Two bearing inner rings on a 10 mm journal must be clamped and preloaded with about 1.5 kN, and must stay so while the shaft carries 1,080 N of thrust in both directions. The shaft has an M10 x 1 thread from 1.5 to 9.5 mm behind the rings' face; a coupling sits from 9.7 mm onward. The inner rings are 13.6 mm outside, and the outer rings beside them stand still. For the first 5 mm the part turns in a 20 mm bore, and beyond that it lies in an open window, where tools reach it from above. It has to be locked against working loose without harm to the thread. 5,000 a year.

Half of this nut is buried, so it must be driven from the half that shows. It is 9.5 mm long, of which 4.5 stand out of the bore, and four flats 16 mm apart take a spanner there. The corners are turned to 19 mm, which leaves 0.5 mm all round in the 20 mm bore.

A nose 13 mm across and 1.5 mm long bears on the inner ring alone and holds the body clear of the outer one. I turn nose and thread from C45 bar in one chucking, so that the face runs square to the thread. All 8 mm of the shaft's thread engage.

An M3 cross hole lies 7 mm from the nose's face, 2 mm outside the bore, so its edge clears the wall by 0.5 mm. It takes a soft pad and a set screw, which lock the thread without marking it.

The part in OpenSCAD (millimetres):

```openscad
// Locknut.

$fn = 96;

EDGE = 0.4;
JOURNAL_D = 10;
COLLAR_NOSE_D = 13;
COLLAR_EDGE = 0.3;
LOCKNUT_AF = 16;
LOCKNUT_D = 19;
LOCKNUT_L = 9.5;
LOCKNUT_NOSE_L = 1.5;  // from the face that bears on the inner ring
SET_SCREW_X = 7;       // from the same face; the set screw stands in the window
eps = 0.01;

// The plane square to the shaft at x; its coordinates are y and z.
module across(x) {
    translate([x, 0, 0]) rotate([90, 0, 90]) children();
}

// Nose and body, turned in one piece.
module blank() {
    rotate_extrude()
        polygon([
            [0, 0],
            [COLLAR_NOSE_D / 2 - COLLAR_EDGE, 0],
            [COLLAR_NOSE_D / 2, COLLAR_EDGE],
            [COLLAR_NOSE_D / 2, LOCKNUT_NOSE_L],
            [LOCKNUT_D / 2 - EDGE, LOCKNUT_NOSE_L],
            [LOCKNUT_D / 2, LOCKNUT_NOSE_L + EDGE],
            [LOCKNUT_D / 2, LOCKNUT_L - EDGE],
            [LOCKNUT_D / 2 - EDGE, LOCKNUT_L],
            [0, LOCKNUT_L]
        ]);
}

difference() {
    across(0)
        intersection() {
            blank();
            translate([0, 0, -eps])
                linear_extrude(LOCKNUT_L + 2 * eps)
                    rotate(45) square(LOCKNUT_AF, center = true);
        }

    across(-eps)
        cylinder(d = JOURNAL_D, h = LOCKNUT_L + 2 * eps);  // M10 x 1

    translate([SET_SCREW_X, 0, 0])
        cylinder(r = 3 / 2, h = LOCKNUT_D);  // M3 for the set screw
}
```
